At the front corner of a robot vacuum, a three-armed brush turns at 135 rpm and flicks dirt inward; this part joins its three nylon tufts to its hard acetal core. Heights are from the floor, on the brush's axis. The core has a flange of 10 mm radius from 5.3 to 6.8 mm, with six notches in its edge, 3 mm wide and 2.5 deep; below it a boss of 5 mm radius starts at 4.2 mm, and above it a pad of 6.5 mm radius ends at 7.9. The tufts have roots 2.4 mm thick and 10 long, followed by 48 mm of bristle, and must sweep a radius of 88 mm. The robot's underside has a well 33 mm across over the brush, with its roof at 17.2 mm; the well's rim is at 10 mm on the side of the robot's middle and climbs to 15.8 on the side of the robot's edge. Torque is 0.04 N m running and 0.2 when jammed; the brush strikes chair legs all day and collects hair. Yearly need: 60,000.

Bristles break at their roots if the arm behind them is stiff, so the arms are soft. The hub is TPE, injection moulded round the core and the tufts in one shot, which needs no glue. The TPE must be a grade that bonds to nylon, as the tufts' roots are smooth.

With 2 mm of root and all the bristle left free, a sweep of 88 mm puts the arms' ends 38 mm from the axis. They are round, 5.2 mm thick at the hub and 4.5 at the tip, so they bend over their whole length. Each grips 8 mm of tuft root under a wall of about 1 mm.

The rubber covers the core's flange by 1.1 mm above and below and fills its six notches. In a jam each notch takes 200 / (6 × 8.75) = 3.8 N on 3.75 mm², about 1 MPa, so the torque does not rest on adhesion.

A skirt, 1.8 mm thick, rises to 16.2 mm to screen the middle from hair. The well's rim on the side of the robot's edge sets this height: a skirt of 12 mm would stand 2 mm in the well on the side of the robot's middle, but end 3.8 mm below the rim on the side of the robot's edge, and hair would get in over it. At 16.2 mm the skirt overlaps the rim by 6.2 mm on the one side and 0.4 mm on the other, and leaves 1 mm under the well's roof.

The part in build123d (millimetres):

```python
"""Side brush hub. Soft arms, moulded round the core and the tufts."""

import math
from build123d import *

DRAFT = 0.7
SIDE_ARM = 38
SIDE_ARM_Z = 6.8
SKIRT_TOP = 16.2  # above the well's rim all round, and 1 mm under its roof


def sin(a):
    return math.sin(math.radians(a))


def cos(a):
    return math.cos(math.radians(a))


def tan(a):
    return math.tan(math.radians(a))


def circle_of(r, angles, centre=(0, 0)):
    return [(centre[0] + r * cos(a), centre[1] + r * sin(a)) for a in angles]


def rectangle(x0, x1, y0, y1):
    return [(x0, y0), (x1, y0), (x1, y1), (x0, y1)]


def sketch(outline, grow=0.0):
    with BuildSketch() as plan:
        if isinstance(outline, list):
            Polygon(*outline, align=None)
        else:
            add(outline)
        if grow:
            offset(amount=grow, kind=Kind.INTERSECTION)
    return plan.sketch


def rise(outline, z0, z1, taper=DRAFT, grow=0.0):
    with BuildPart() as body:
        extrude(sketch(outline, grow), abs(z1 - z0), dir=(0, 0, 1))
        if taper:
            draft([f for f in body.faces() if abs(f.normal_at().Z) < 0.5], Plane.XY, taper)
        if z1 < z0:
            mirror(about=Plane.XY, mode=Mode.REPLACE)
    return Pos(0, 0, z0) * body.part


def block(x0, x1, y0, y1, z0, z1, taper=DRAFT):
    return rise(rectangle(x0, x1, y0, y1), z0, z1, taper)


def turned(profile, a0=0, a1=360):
    """A profile of (r, z) about z, from one azimuth to another."""
    with BuildPart() as body:
        with BuildSketch(Plane.XZ.rotated((0, 0, a0 - 90))):
            add(sketch(profile))
        revolve(axis=Axis.Z, revolution_arc=a1 - a0)
    return body.part


def post(x, y, d, z0, z1, taper=DRAFT):
    return Pos(x, y) * turned([(0, z0), (d / 2, z0), (d / 2 - abs(z1 - z0) * tan(taper), z1), (0, z1)])


def along_y(outline, y0, y1, taper=0.0):
    return Plane.XZ * rise(outline, -y0, -y1, taper)


def rod_x(y, z, d, x0, x1, taper=0.0):
    return Plane.YZ * post(y, z, d, x0, x1, taper)


def both(*shapes):
    return [s for shape in shapes for s in (shape, shape.mirror(Plane.YZ))]


def cut(*shapes):
    add(list(shapes), mode=Mode.SUBTRACT)


SIDE_HEX, SIDE_GROOVE = (3.4, 10.5), (3.2, 11.5, 12.7)  # across flats and top of the hexagon; the groove that the brush snaps into


def hexagon(across):
    return circle_of(across / 2 / cos(30), range(0, 360, 60))


def tuft_root():
    return rod_x(0, SIDE_ARM_Z, 2.4, SIDE_ARM - 8, SIDE_ARM + 2)


CORE_Z, CORE_R, CORE_FINGER = (4.2, 5.3, 6.8, 7.9), (5, 6.5, 10), (4.4, 5.4, 3)  # underside, flange and pad; boss, pad and flange; a finger's faces and width


def make_side_brush_core():
    """The hard middle of the side brush: a hexagon socket takes the torque, two fingers snap into the shaft's groove, and the rubber keys through the flange."""
    (z0, z1, z2, z3), (boss, pad, flange), (inner, outer, width), low = CORE_Z, CORE_R, CORE_FINGER, SIDE_GROOVE[1]
    finger = [(inner, z3 - 0.5), (outer, z3 - 0.5), (outer - 0.08, low + 1.5), (2.3, low + 1.5), (1.65, low + 0.85), (1.65, low + 0.45), (2.1, low), (inner, low)]
    with BuildPart() as core:
        add(turned([(0, z0), (boss - 0.05, z0), (boss, z1), (flange, z1), (flange - 0.05, z2), (pad, z2), (pad - 0.05, z3), (0, z3)]))
        add([block(-3.35, 3.35, -3.35, 3.35, z3, SIDE_HEX[1], 1.1), *both(along_y(finger, -width, width) & block(0, 8, -width / 2, width / 2, z3 - 0.5, low + 2))])
        cut(rise(hexagon(SIDE_HEX[0] + 0.05), z0, SIDE_HEX[1], 0), rise(hexagon(SIDE_HEX[0] + 0.05), z0, z0 + 0.5, 45, 0.5))
        with PolarLocations(0, 6, 30):
            cut(block(pad + 1, flange + 1, -1.5, 1.5, z2 + 0.1, z1 - 0.1, 2))
    return core.part


z0, *_, z3 = CORE_Z
with BuildPart() as hub:
    add(turned([(CORE_R[0] - 1, z0), (11.5, z0), (13.5, SIDE_ARM_Z), (13.2, SKIRT_TOP), (11.4, SKIRT_TOP), (11.2, z3), (CORE_R[0] - 1, z3)]))
    with PolarLocations(0, 3):
        add(rod_x(0, SIDE_ARM_Z, 5.2, 11.8, SIDE_ARM, 0.8))
        cut(tuft_root())
    cut(make_side_brush_core())

result = hub.part
```
